A robot's base axis is stopped by a loose steel lever that swings about 23° either way until it meets a buffer. This part is the lever's axle.

- Datum: the machined seat on the iron base, on which the lever lies flat.
- Below it is a socket 40 mm across and 33 mm deep, with an M16 thread 28 mm deep in its floor.
- The lever is 38.1 mm thick with a 40.5 mm bore. It must swing freely by hand and not lift off.
- In a crash the axle takes up to 20 kN sideways at the lever's mid-height. The buffer takes the rest.
- Dust and spray; no lubrication.
- Must come out from above with hand tools.
- 200 a year.

A plain headed pin does this, turned from C45 bar and zinc-plated against the spray.

The shank is 39.9 mm across and 72 mm long: 33 mm stand in the socket and 39 mm above the seat. The lever so has 0.9 mm of height to spare and cannot be clamped. The head, 46 mm across and 6 mm thick, overlaps the lever's bore by nearly 3 mm all round and keeps it down.

One M16 screw through the middle holds the pin. A 27 mm counterbore, 32 mm deep, sinks its head out of the way and lets a 70 mm screw reach 24 mm into the thread. The counterbore ends 13 mm above the seat, so the section at the socket's mouth has only the 17.5 mm screw hole. There, 20 kN × 19 mm over 6,000 mm³ gives about 63 MPa, far below yield.

The model, in build123d:

```python
"""Dog pivot: the lever's axle, head up. z = 0 is its lower end, on the socket's floor, 33 mm below the seat."""

from typing import NamedTuple
from build123d import *

PITCH = {3: 0.5, 4: 0.7, 5: 0.8, 6: 1, 8: 1.25, 10: 1.5, 12: 1.75, 16: 2, 20: 2.5, 24: 3}
TAP_DRILL = {3: 2.5, 4: 3.3, 5: 4.2, 6: 5, 8: 6.8, 10: 8.5, 12: 10.2, 16: 14, 20: 17.5, 24: 21}
CLEAR = {3: 3.4, 4: 4.5, 5: 5.5, 6: 6.6, 8: 9, 10: 11, 12: 13.5, 16: 17.5, 20: 22}
CUT = Mode.SUBTRACT


def outline(points, plane=Plane.XY):
    """A sketch through the points (x, y) or (x, y, corner radius)."""
    area = sum(a[0] * b[1] - a[1] * b[0] for a, b in zip(points, points[1:] + points[:1]))
    with BuildSketch(plane) as sketch:
        Polygon(*[p[:2] for p in (points if area > 0 else points[::-1])], align=None)
        for x, y, *radius in points:
            if radius:
                fillet(sketch.vertices().sort_by_distance((x, y, 0))[0], radius[0])
    return sketch.sketch


def disc(d, plane):
    with BuildSketch(plane) as sketch:
        Circle(d / 2)
    return sketch.sketch


def turned(profile, plane=Plane.XY, mode=Mode.ADD):
    """Revolves the outline (diameter, height) or (diameter, height, corner radius) about the plane's normal."""
    section = Plane(plane.origin, x_dir=plane.x_dir, z_dir=-plane.y_dir)
    revolve(outline([(d / 2, *rest) for d, *rest in profile], section), Axis(plane.origin, plane.z_dir), mode=mode)


def spun(profile, plane, spots=((0, 0),)):
    """The room that a turning tool of this outline takes at each spot."""
    with BuildPart() as room:
        turned(profile)
    return [room.part.moved(plane.location * Pos(*spot)) for spot in spots]


class Holes(NamedTuple):
    """Drilled holes; "tap": d is the thread, with three pitches of tap drill below it; "ream": H7; sink: a counterbore (d, depth).
    fine: a pitch other than the coarse one; through: how deep the tap drill goes, if further."""
    name: str
    plane: Plane
    spots: list
    d: float
    depth: float
    kind: str = "drill"
    sink: tuple = ()
    fine: float = 0
    through: float = 0

    @property
    def drilled(self):
        return self.through or self.depth + (3 * PITCH[self.d] if self.kind == "tap" else 0)

    @property
    def drill(self):
        if self.kind == "tap":
            return self.d - self.fine if self.fine else TAP_DRILL[self.d]
        return self.d - (0.2 if self.d < 13 else 0.5) * (self.kind == "ream")

    def rooms(self):
        pilot = [(self.drill, -self.drilled), (self.drill, -self.depth)] if self.kind == "tap" else []
        mouth = [(self.d, -self.sink[1]), (self.sink[0], -self.sink[1]), (self.sink[0], 0.5)] if self.sink else [(self.d, 0.5)]
        point = 0.3 * self.drill if self.through else 0
        return spun([(0, -self.drilled - point), *pilot, (self.d, -self.depth), *mouth, (0, 0.5)], self.plane, self.spots)


def cut(*features):
    """Takes faces and bores away first, then holes."""
    for holes in (False, True):
        if rooms := [room for feature in features if isinstance(feature, Holes) == holes for room in feature.rooms()]:
            add(rooms, mode=CUT)


class Turning(NamedTuple):
    """A round piece from z = 0 up: its outside and its bore as steps (diameter, length), with a chamfer on every edge that stands out, but for teeth."""
    outside: list
    bore: list = []
    edge: float = 1
    teeth: "Gear" = None

    @property
    def length(self):
        return sum(length for _, length in self.outside)

    def contour(self, inside=False):
        steps, z, points = self.bore if inside else self.outside, 0, []
        sign = -1 if inside else 1
        for k, (d, length) in enumerate(steps):
            free = [(not 0 <= n < len(steps) or sign * (d - steps[n][0]) > 2 * self.edge) and not (self.teeth and d == self.teeth.tip) for n in (k - 1, k + 1)]
            broken = d - 2 * sign * self.edge
            points += [(broken, z), (d, z + self.edge)] if free[0] else [(d, z)]
            z += length
            points += [(d, z - self.edge), (broken, z)] if free[1] else [(d, z)]
        return points


def round_piece(turning, *features):
    teeth = turning.teeth
    outside = [(teeth.rim if teeth and d == teeth.tip else d, z) for d, z in turning.contour()]
    with BuildPart() as piece:
        turned(outside + (turning.contour(True) or [(0, 0), (0, turning.length)])[::-1])
        cut(*features)
        if teeth:
            extrude(teeth.sketch() - disc(teeth.rim, Plane.XY.offset(teeth.z0)), teeth.z1 - teeth.z0, dir=(0, 0, 1))
    return piece.part


PIVOT_SOCKET_D = 40
PIVOT_PIN = Turning([(PIVOT_SOCKET_D - 0.1, 72), (46, 6)], [(CLEAR[16], 46), (27, 32)])


def point(place):
    return [round(v, 3) for v in place.position]


result = round_piece(PIVOT_PIN)
```
